A 40 mm piston slides out of the end of an electric leg through a soft wiper ring. This part keeps the ring in its seat. Datum: piston axis and the outer face of the leg's end plate.

- The end plate is 90 mm square with 5 mm corner radii. Its 48 mm bore holds the ring, whose body ends flush with the face.
- The ring's lip, 44.4 mm across at the face, goes on outward for 3 mm and must stay free to flex.
- Four M5 screws, 31 mm either side of the axis both ways, pass through this part and the end plate.
- With the piston in as far as its soft buffer, a fitting 44 mm across stands 12 mm above the face. A hard landing can squeeze the buffer by 6 mm, which brings the fitting down to 6 mm.
- The only load is the wiper's drag, as the piston moves out.
- Indoor dust; 720 a year.

Drag on a wiper is small, so a thin flat sheet is enough: 1.5 mm DC01, laser-cut and powder-coated, with no bends.

The bore is the size that matters. It must cover the 48 mm body of the ring and clear the 44.4 mm lip. At 46 mm, when centred, it overlaps the body by 1 mm all round and leaves 0.8 mm beside the lip. The lip needs that gap: in 5.5 mm holes, this sheet and the end plate can each shift 0.25 mm on the M5 screws, 0.5 mm between them. A 45 mm bore would leave only 0.3 mm when centred, so its edge could press 0.2 mm into the lip. At the worst shift the 46 mm bore still overlaps the body by 0.5 mm and leaves 0.3 mm beside the lip. The lip stands 3 mm out of the end plate, so half of it shows above the sheet and can push dirt clear.

The outline repeats the end plate's 90 mm square and 5 mm corners, so the two edges line up and one set of screws clamps both. The four holes are 5.5 mm. With 2.75 mm high button heads, plate and screws rise 4.25 mm above the face, 1.75 mm short of the fitting at its lowest, 6 mm.

The model, in CadQuery:

```python
"""Wiper plate."""

import cadquery as cq

CLEAR = {3: 3.4, 4: 4.5, 5: 5.5, 6: 6.6, 8: 9, 10: 11}
BODY = 90
BODY_R = 5
T_SKIN = 1.5
END_SCREW = 31
WIPER_LIP_D = 46  # clears the 44.4 lip even when both plates shift on their screws


def square(half):
    return [(x, y) for x in (-half, half) for y in (-half, half)]


t = T_SKIN
bore = WIPER_LIP_D

plate = (
    cq.Workplane("XY")
    .rect(BODY, BODY)
    .extrude(t)
    .edges("|Z")
    .fillet(BODY_R)
    .faces(">Z")
    .workplane(origin=(0, 0, t))
    .pushPoints(square(END_SCREW))
    .hole(CLEAR[5])
    .faces(">Z")
    .workplane(origin=(0, 0, t))
    .hole(bore)
)

result = plate
```
